Two oval covers close the belt rooms on the sides of a robot's forearm. Each needs a seal against dust and splashes that survives being taken off for service. Some grease may reach it.

Datum: the oval's centre, x along it. Both faces are machined flat, and end in half circles of 52 mm radius about x = ±135. The cover's wall begins 42 mm from the centre line. M4 screws pass at (±179.5, 0), (0, ±44.5) and (±95, ±44.5); round each, the cover has a boss whose flat foot reaches in to 38.4 mm. Inside one end, screw heads stand above the face out to 39 mm from the end's centre. They lie in a bore of 40 mm radius in the forearm's face.

The cover may sit up to 1 mm off the forearm. We need 600 a year.

Flat machined faces and eight screws call for a flat gasket. I cut it by laser from 1 mm nitrile sheet, which stands grease; the screws squeeze it to about 0.85 mm. At 600 a year no cutting die is needed.

The outer edge has a radius of 51.5 mm, half a millimetre inside the faces, so that no rubber shows.

The inner edge is the real choice. If it followed the cover's wall at 42 mm, only 0.25 mm of rubber would remain inside each screw hole. I bring it in to 39 mm, which leaves 3.25 mm there, lying under the bosses. At the end with the bore, the last 1 mm has no metal beneath it, so only 2.25 mm is squeezed inside that screw hole; against dust and splashes that is still enough. It can't come in further, as the screw heads at one end reach exactly that far.

The holes are 4.5 mm. The screws place the gasket, and it fits either cover.

The part in build123d (millimetres):

```python
"""Cover gasket."""

import math
from functools import cache
from typing import NamedTuple
from build123d import *

LEAD_IN = 0.5
GASKET = 1
CLEARANCE = {3: 3.4, 4: 4.5, 5: 5.5, 6: 6.6, 8: 9, 10: 11, 12: 13.5}
FLIP = Rot(180, 0, 0)


def up(z):
    return Pos(0, 0, z)


class Bore(NamedTuple):
    """Round steps (diameter, depth) under a seat. A step of no depth is a facing; the diameters in fits locate something."""
    seat: Location
    steps: tuple
    fits: tuple = ()
    island: float = 0  # the radius of what a facing leaves in the middle


class Flat(NamedTuple):
    """A machined face, or the floor of a pocket, within a rounded rectangle. root: the fillet at its walls."""
    seat: Location
    length: float
    width: float
    corner: float = 1
    rise: float = 8
    root: float = 0


FORK_R = 52
FORK_LENGTH = 270
COVER_SCREW_R = 44.5
COVER_STEP = 95
COVER_WINDOW_R = 39
COVER_SCREWS = [(-COVER_SCREW_R - FORK_LENGTH / 2, 0), (COVER_SCREW_R + FORK_LENGTH / 2, 0)] + [(k * COVER_STEP, s * COVER_SCREW_R) for s in (1, -1) for k in (-1, 0, 1)]


def outline(points, plane=Plane.XY):
    """A closed sketch through (u, v) or (u, v, corner radius)."""
    with BuildSketch() as sketch:
        area = sum(a[0] * b[1] - b[0] * a[1] for a, b in zip(points, [*points[1:], points[0]]))
        Polygon(*[p[:2] for p in (points if area > 0 else points[::-1])], align=None)
        for u, v, r in (p for p in points if len(p) > 2):
            fillet(sketch.vertices().sort_by_distance((u, v, 0))[0], r)
    return plane * sketch.sketch


def section(points):
    """Half a section (r, z) of a round piece."""
    return outline(points, Plane.XZ)


def spun(points, seat=Location()):
    with BuildPart() as part:
        revolve(section(points), Axis.Z)
    return seat * part.part


def rounded_box(seat, length, width, corner, high, taper=0, edge=0):
    with BuildPart() as part:
        with BuildSketch():
            RectangleRounded(length, width, corner)
        extrude(amount=high, taper=taper)
        if edge:
            fillet(part.edges().group_by(Axis.Z)[-1], edge)
    return seat * part.part


def cutters(feature):
    """The room that a machined feature takes out of a piece."""
    if isinstance(feature, Flat):
        return [rounded_box(feature.seat * up(feature.rise) * FLIP, feature.length, feature.width, feature.corner, feature.rise, edge=feature.root)]
    if isinstance(feature, Bore):
        line, top = [(feature.island, 8)], -8
        for d, depth in feature.steps:
            line += [(d / 2 + LEAD_IN, -top), (d / 2, -top - LEAD_IN)] if d in feature.fits else [(d / 2, -top)]
            line, top = line + [(d / 2, -depth)], depth
        return [spun(line + [(feature.island, -top)], feature.seat)]
    r, core = feature.d / 2, (feature.d - feature.pitch - 0.2 * (0 < feature.reamed < feature.depth)) / 2
    line = [(0, 3), (feature.seat[0] / 2, 3), (feature.seat[0] / 2, -feature.seat[1]), (r, -feature.seat[1])] if feature.seat else [(0, 0.5), (r, 0.5)]
    if 0 < (sized := feature.thread or feature.reamed) < feature.depth:
        line += [(r, -sized), (core, -sized)]
    hole = spun(line + [(core, -feature.depth), (0, -feature.depth - core / math.tan(math.radians(feature.point / 2)))])
    return [place * hole for place in feature.places]


def machined(blank, features, rooms=()):
    """A blank with its cored rooms, then its faces, bores and holes."""
    with BuildPart() as part:
        add(blank)
        for room in rooms:
            add(room, mode=Mode.SUBTRACT)
        for feature in features.values():
            add(cutters(feature), mode=Mode.SUBTRACT)
    return part.part


def plate(shape, thick, holes=(), windows=(), features=None):
    """A flat piece: its outline, holes as (diameter, centres), other windows, and what is tapped after cutting."""
    with BuildPart() as part:
        with BuildSketch():
            add(shape)
            for d, centres in holes:
                with Locations(*centres):
                    Circle(d / 2, mode=Mode.SUBTRACT)
            for window in windows:
                add(window, mode=Mode.SUBTRACT)
        extrude(amount=thick)
    return machined(part.part, features) if features else part.part


@cache
def make_cover_gasket():
    return plate(SlotCenterToCenter(FORK_LENGTH, 2 * FORK_R - 1), GASKET, [(CLEARANCE[4], COVER_SCREWS)], [SlotCenterToCenter(FORK_LENGTH, 2 * COVER_WINDOW_R)])


result = make_cover_gasket()
```
